Field staff remove this cover to change the radio module of an IP54, double-insulated electricity meter, and seal it again with 1.2 mm wire; 200,000 are needed a year. In mm from the centre line, its open lower edge and the base's rim, it closes a bay 136 wide, straight-sided to y 33 and arched to y 39, pressing by 0.55 a gasket that lies 0.65 below the rim, in a groove 1.6 wide with its middle 1.75 inside the outer edge, and its front is flush with the neighbouring cover at z 27. That neighbour carries a foam arch, 4.3 thick and 4 wide, on a lip 125.4 wide and 21.7 high, to be squeezed by a third; two cross-drilled M3 screws with heads 6.8 across and 7 high, each on a 2.5 x 1 O-ring, enter inserts at (±60,13), z 10.5; a lens for the module's lamps, 26.8 x 3.6, shows at y 18, and the module's tray, 104 wide, must be held at its upper end, y 31.2, and its front edge, z 12.

The cover has to seal on two different faces, hold the module and let its radio through. Metal would screen the antennas, so it is injection moulded in flame-retardant polycarbonate, 2.5 mm thick.

On the base's rim a tongue 1.2 mm high presses the gasket. The lower side is open, and there the inner face passes 2.8 mm outside the neighbour's lip, which squeezes the 4.3 mm foam by 35%. That face stays smooth over the foam's 4 mm.

Ribs inside trap the tray, so the module needs no screws to the base: two stop 0.1 mm in front of its edge, and two stand behind its upper end and keep the plug from backing out.

The screws sit in 9 mm wells, 8.5 mm deep, which sink their 7 mm heads by 1.5 mm. A groove and a 2.8 mm hole in each side wall lead the seal wire through. A lip with a 2.6 mm bore holds back the M3 thread, so no screw is lost in the field.

The part in build123d (millimetres):

```python
"""Module cover, drawn where it sits in the meter: the brief's y 0 is Y 174 here, and its z 0 is Z 36.

The open lower edge is cut at Y 174.15, for play against the neighbouring cover.
"""

import math
from contextlib import contextmanager
from build123d import *

HALF, LOW, SPLIT, SHOULDER, TOP = 68, 59, 174, 207, 213
SEAM = 36
FRONT = 63
WALL = 2.5
DRAFT = 1
RIB_DRAFT = 0.5
COVE = 1.25
ROOF = FRONT - WALL
MODULE_EDGE = SPLIT + 0.15
SEAL_LINE = 1.75
TONGUE_W = 1.1
TONGUE_H = 1.2
MODULE_SEALS = [(-60, 187), (60, 187)]
SEAL_M = 3
WIRE_Z = 3
WELL_D = 9
WELL_Z = 54.5
WIRE_GROOVE_W = 3.6
WIRE_GROOVE_L = 16.5
SEAL_GRIP = 8
INSERT_Z = WELL_Z - SEAL_GRIP
KEEPER_D, KEEPER_T = 2.6, 2  # a lip that the thread is driven through once; it then keeps the screw by its waist
O_RING_SEAT = (5, 0.75)
SLOT_Y = 192
SLOT = (27, 3.8)
BOARD_Z = 46.4
BOARD_T = 1.6
BOARD_TOP = BOARD_Z + BOARD_T
TRAY = (104, 31)
TRAY_Y = 189.7
TRAY_WALL = 1.6
GUIDE_X = 30


@contextmanager
def pad(start, end, draft=0, plane=Plane.XY, mode=Mode.ADD):
    """Extrudes the sketch drawn inside it from start to end; draft narrows it on the way."""
    with BuildSketch(plane.offset(start)) as sketch:
        yield
    faces = [face if end > start else -face for face in sketch.sketch.faces()]
    extrude(faces, abs(end - start), taper=draft, mode=mode)


def pocket(start, end, draft=0, plane=Plane.XY):
    return pad(start, end, draft, plane, Mode.SUBTRACT)


def discs(d, *places, mode=Mode.ADD):
    with Locations(*places or [(0, 0)]):
        Circle(d / 2, mode=mode)


def plates(size, *places, r=0, grow=0, mode=Mode.ADD):
    w, h = (s + 2 * grow for s in size)
    with Locations(*places or [(0, 0)]):
        RectangleRounded(w, h, r, mode=mode) if r else Rectangle(w, h, mode=mode)


def ovals(size, *places, grow=0, turn=0, mode=Mode.ADD):
    with Locations(*places or [(0, 0)]):
        SlotOverall(size[0] + 2 * grow, size[1] + 2 * grow, rotation=turn, mode=mode)


def mirrored(*half):
    return [*half, *[(-x, *rest) for x, *rest in reversed(half)]]


def span(half, y0, y1, mode=Mode.ADD):
    plates((2 * half, y1 - y0), (0, (y0 + y1) / 2), mode=mode)


def pair(x0, x1, y0, y1, r=0):
    plates((x1 - x0, y1 - y0), *mirrored(((x0 + x1) / 2, (y0 + y1) / 2)), r=r)


def cove(builder, z, radius):
    """Rounds the edges that the last feature left at that height."""
    fillet(builder.edges(Select.LAST).filter_by_position(Axis.Z, z - 0.01, z + 0.01).filter_by(Plane.XY), radius)


def case_outline(inset=0, low=LOW, r=0, mode=Mode.ADD):
    x = HALF - inset
    with BuildSketch() as sketch:
        with BuildLine():
            Polyline((-x, SHOULDER - inset), (-x, low + inset), (x, low + inset), (x, SHOULDER - inset))
            ThreePointArc((x, SHOULDER - inset), (0, TOP - inset), (-x, SHOULDER - inset))
        make_face()
        fillet(sketch.vertices(), r) if r else fillet(sketch.vertices().group_by(Axis.Y)[-1], max(3 - inset, 0.5))
    add(sketch.sketch, mode=mode)


def wire_ramp(grow, top):
    """The groove that leads a seal wire down to a screw's cross hole, toward +X of the screw."""
    deep = WELL_Z + WIRE_Z - 3.5 - grow
    with BuildPart() as ramp:
        with pad(top, deep, DRAFT):
            ovals((WIRE_GROOVE_L, WIRE_GROOVE_W), (WIRE_GROOVE_L / 2, 0), grow=grow)
        split(bisect_by=Plane(Pos(0, 0, deep + 1) * Rot(0, -25, 0)))
    return ramp.part


def wire_hole(x, y):
    with BuildPart() as hole:
        with pad(math.copysign(HALF, x), x + math.copysign(4, x), DRAFT, Plane.YZ):
            discs(2.8, (y, WELL_Z + WIRE_Z))
    return hole.part


def keeper_bore(seat, places):
    """A sealing screw's hole: the lip, and behind it room for the whole thread."""
    with pocket(seat, seat - KEEPER_T):
        discs(KEEPER_D, *places)
    with pocket(seat - SEAL_GRIP, seat - KEEPER_T, RIB_DRAFT):
        discs(SEAL_M + 0.5, *places)


def seal_wells(places):
    """Wells for two sealing screws, each with its wire groove and a wire hole through the side wall."""
    inward = [Pos(x, y) * Rot(0, 0, 180 * (x > 0)) for x, y in places]
    with pad(ROOF, WELL_Z - 2, DRAFT):
        discs(WELL_D + 3.6, *places)
    with pad(WELL_Z - 2, INSERT_Z, DRAFT):
        discs(7, *places)
    with Locations(*inward):
        add(wire_ramp(1.4, ROOF))
        add(wire_ramp(0, FRONT), mode=Mode.SUBTRACT)
    with pocket(FRONT, FRONT - 0.8, 10):
        discs(WELL_D + 3, *places)
    with pocket(FRONT, WELL_Z, DRAFT):
        discs(WELL_D, *places)
    with pocket(WELL_Z, WELL_Z - O_RING_SEAT[1]):
        discs(O_RING_SEAT[0], *places)
    keeper_bore(WELL_Z, places)
    add([wire_hole(x, y) for x, y in places], mode=Mode.SUBTRACT)


tray_top = TRAY_Y + TRAY[1] / 2
with BuildPart() as cover:
    with pad(SEAM, FRONT, DRAFT):
        case_outline()
    fillet(cover.edges().group_by(Axis.Z)[-1], 1.5)
    with pocket(SEAM, ROOF, DRAFT):
        case_outline(WALL, r=2)
    cove(cover, ROOF, COVE)
    with pad(SEAM, SEAM - TONGUE_H):
        case_outline(SEAL_LINE - TONGUE_W / 2)
        case_outline(SEAL_LINE + TONGUE_W / 2, mode=Mode.SUBTRACT)
    with pocket(SEAM - TONGUE_H, FRONT, DRAFT):
        span(HALF + 2, 0, MODULE_EDGE)
    # ribs that trap the module's tray
    with pad(ROOF, BOARD_TOP + 0.1, RIB_DRAFT):
        pair(TRAY[0] / 2 - TRAY_WALL, TRAY[0] / 2, TRAY_Y + 5, SHOULDER + 1)
    with pad(ROOF, BOARD_Z - 3, RIB_DRAFT):
        pair(GUIDE_X - 0.8, GUIDE_X + 0.8, tray_top, TOP - 2.5)
    with pocket(FRONT, ROOF):
        ovals(SLOT, (0, SLOT_Y))
    seal_wells(MODULE_SEALS)

result = cover.part
```
